In a robot's shoulder two equal joint modules stand at right angles, and this part joins the second to the output flange of the first. From the flange's face, the second module's axis lies 43 mm out and crosses the flange's axis. The flange has a 14 mm pilot, 1.5 mm high, and four M3 threads on a 22 mm circle; leads come out of its 11 mm bore and must get away past the module. The module's case is 50 mm in diameter and 60 mm long, with M3 threads on opposite sides, 16 mm apart about mid-length. A cover runs round it at a radius of 32 mm and leaves a slot 31 mm high toward the flange, from 13.5 mm in front of the module's mid-length to the rear. Each module peaks at 11 N m. Indoors, 40 a year.

Two bores at right angles must cross, so both are cut in one milled block of 6061-T6. At 40 a year it needs no tool of its own.

The module slides into a 50.05 mm bore. The block wraps it to 6 mm past its axis and is open beyond. Flats 56 mm apart leave walls of 3 mm, and four M3 screws go through them into the case. At 11 N m each screw takes 11 / (4 × 0.025) = 110 N.

The stem is 30 × 26 mm, which passes the cover's slot with 0.5 mm above, below and in front. Its foot has a 14 mm hole for the pilot and four 3.4 mm holes. Above an 11.5 mm thick floor runs a channel 22 mm wide, 6.5 mm deep below the bore. The M3 heads need 3 mm of that, and the leads leave through the rest. Fillets of 5.5 mm join stem and wrap.

The model, in build123d:

```python
"""Shoulder saddle. The second module's axis is z, with its front toward -z; x is up, and the flange's face lies at y = -43."""

import math
from collections import namedtuple
from build123d import *

CLEAR = {2: 2.2, 2.5: 2.8, 3: 3.4, 4: 4.5, 5: 5.5, 6: 6.6, 8: 9}
LEAD_IN = 0.4
FAR = 400  # longer than any cut
Drive = namedtuple("Drive", "name d long flange pcd screw pilot bore rows rated peak")  # rows: between the two rings of threads round its case
SHOULDER_DRIVE = Drive("Shoulder", 50, 60, 30, 22, 3, 14, 11, 16, 5, 11)
Saddle = namedtuple("Saddle", "reach wide floor channel flat")  # reach: from its foot to the module's axis
SHOULDER_SADDLE = Saddle(43, 26, 11.5, 22, 28)
SADDLE_STEM = 30
SADDLE_WRAP = 6
SADDLE_PLAY = 0.05
SADDLE_FILLET = 5.5


def around(radius, count, start=0.0):
    return [(radius * math.cos(a), radius * math.sin(a)) for a in (math.radians(start + 360 * k / count) for k in range(count))]


def peg(start, way, d, long):
    return Solid.make_cylinder(d / 2, long, Plane(start, z_dir=way))


def brick(x0, x1, y0, y1, z0, z1):
    return Solid.make_box(x1 - x0, y1 - y0, z1 - z0, Plane((x0, y0, z0)))


def cut(*tools):
    add(list(tools), mode=Mode.SUBTRACT)


def holes(spots, d, plane=Plane.XY, depth=None):
    """Round holes at spots on a plane: through all, or so deep under it."""
    cut(*(peg(plane.from_local_coords((x, y, 0 if depth else FAR)), -plane.z_dir, d, depth or 2 * FAR) for x, y in spots))


def facing(y):
    """A sketch plane at that y, with its own x along x and its own y along z; it extrudes toward -y, the foot's side."""
    return Plane.XZ.offset(-y)


def flange_screws(drive):
    return around(drive.pcd / 2, 4, 45)


def saddle_blank(size):
    """The outside of a saddle, about the module's axis, with its foot toward -y."""
    with BuildPart() as blank:
        with BuildSketch() as outline:
            Circle(size.flat + 0.5)
            Rectangle(SADDLE_STEM, size.reach, align=(Align.CENTER, Align.MAX))
            fillet(outline.vertices().filter_by(lambda v: -size.reach + 1 < v.Y < -1), SADDLE_FILLET)
            with Locations((0, SADDLE_WRAP)):
                Rectangle(2 * size.flat, FAR, align=(Align.CENTER, Align.MAX), mode=Mode.INTERSECT)
        extrude(amount=size.wide / 2, both=True)
    return blank.part


drive = SHOULDER_DRIVE
size = SHOULDER_SADDLE

with BuildPart() as part:
    add(saddle_blank(size))
    holes([(0, 0)], drive.d + SADDLE_PLAY)
    chamfer(ShapeList(e for e in part.edges().filter_by(GeomType.CIRCLE).group_by(Axis.Z)[-1] if abs(e.radius - drive.d / 2) < SADDLE_PLAY), LEAD_IN)
    cut(brick(-size.channel / 2, size.channel / 2, size.floor - size.reach, 0, -FAR, FAR))
    holes([(0, 0)], drive.pilot, facing(0))
    holes(flange_screws(drive), CLEAR[drive.screw], facing(0))
    holes([(0, s * drive.rows / 2) for s in (-1, 1)], CLEAR[drive.screw], Plane.YZ)

result = part.part
```
